Please design the bottom of an eight-sided glass box. It holds the walls together at their feet, carries the floor and hides the floor's silvered back.

Datum: the box's centre, at the underside of your part. Eight upright panes, 55.6 mm wide, stand in it with their inner faces 67.15 mm from the centre and their lower edges 0.55 mm up. They are 2 mm thick at the edge; from 0.3 mm above it the outer face leans out by about 1 in 10. A mirror, 133.7 mm across flats and 2 mm thick, lies inside them at the same height.

Four feet sit under every other corner, 71.5 mm from the centre. Each has a 4 mm shoulder and a spigot 2.5 mm across and 0.4 mm high, and is fixed with heat before any glass goes in.

Keep within 142 mm across flats and 5 mm of visible height. The floor carries 5 N of contents, about 510 g, also when the box is lifted by its walls. It lives in a bedroom and should look gold. We need 20,000 a year.

The part has to be a hoop and a closed floor at once, so I make it one seamless pan. It is brass C260 strip, 0.4 mm thick, blanked as an octagon, drawn, trimmed and pierced. At 20,000 a year the draw tool saves a ring seam and a separate floor.

The pan is 140 mm across flats and 4.2 mm high, so it covers 3.65 mm of glass. There the panes reach 69.5 mm from the centre and the pan's inner face is at 69.6 mm, which leaves 0.1 mm for adhesive.

Drawing needs round corners: 2 mm outside in plan and 1.2 mm along the lower edge. The lower edge is 0.8 mm inside, small enough for the panes to stand beside the curve.

Four 2.6 mm holes locate the spigots with 0.1 mm of play for solder. The spigots end flush with the floor, so the mirror beds flat. Polish and lacquer follow the soldering; the glue faces stay bare.

The model, in CadQuery:

```python
"""Base rim."""

import math

import cadquery as cq

SIDES = 8
CORNER = 360 / SIDES
APOTHEM = 70
STRIP = 0.4
BAND_H = 4.2  # height of the outer face
PAN_CORNER = 2
PAN_EDGE = 1.2
SPIGOT_D = 2.5  # locates the foot in the pan and ends flush with its floor
SPIGOT_PLAY = 0.1  # for solder
FOOT_CIRCLE = 71.5
FEET = 4


def octagon(apothem):
    radius = apothem / math.cos(math.radians(CORNER / 2))
    angles = [math.radians(CORNER * (i + 0.5)) for i in range(SIDES)]
    return [(radius * math.cos(a), radius * math.sin(a)) for a in angles]


def pan_body(inset, height):
    """The solid within the pan's outer face, or within a face so far inside it."""
    return (
        cq.Workplane("XY", origin=(0, 0, inset))
        .polyline(octagon(APOTHEM - inset))
        .close()
        .extrude(height - inset)
        .edges("|Z")
        .fillet(PAN_CORNER - inset)
        .faces("<Z")
        .edges()
        .fillet(PAN_EDGE - inset)
    )


pan = pan_body(0, BAND_H).cut(pan_body(STRIP, BAND_H))

foot_holes = (
    cq.Workplane("XY")
    .polarArray(FOOT_CIRCLE, CORNER / 2, 360, FEET)
    .circle((SPIGOT_D + SPIGOT_PLAY) / 2)
    .extrude(BAND_H, both=True)
)

result = pan.cut(foot_holes)
```
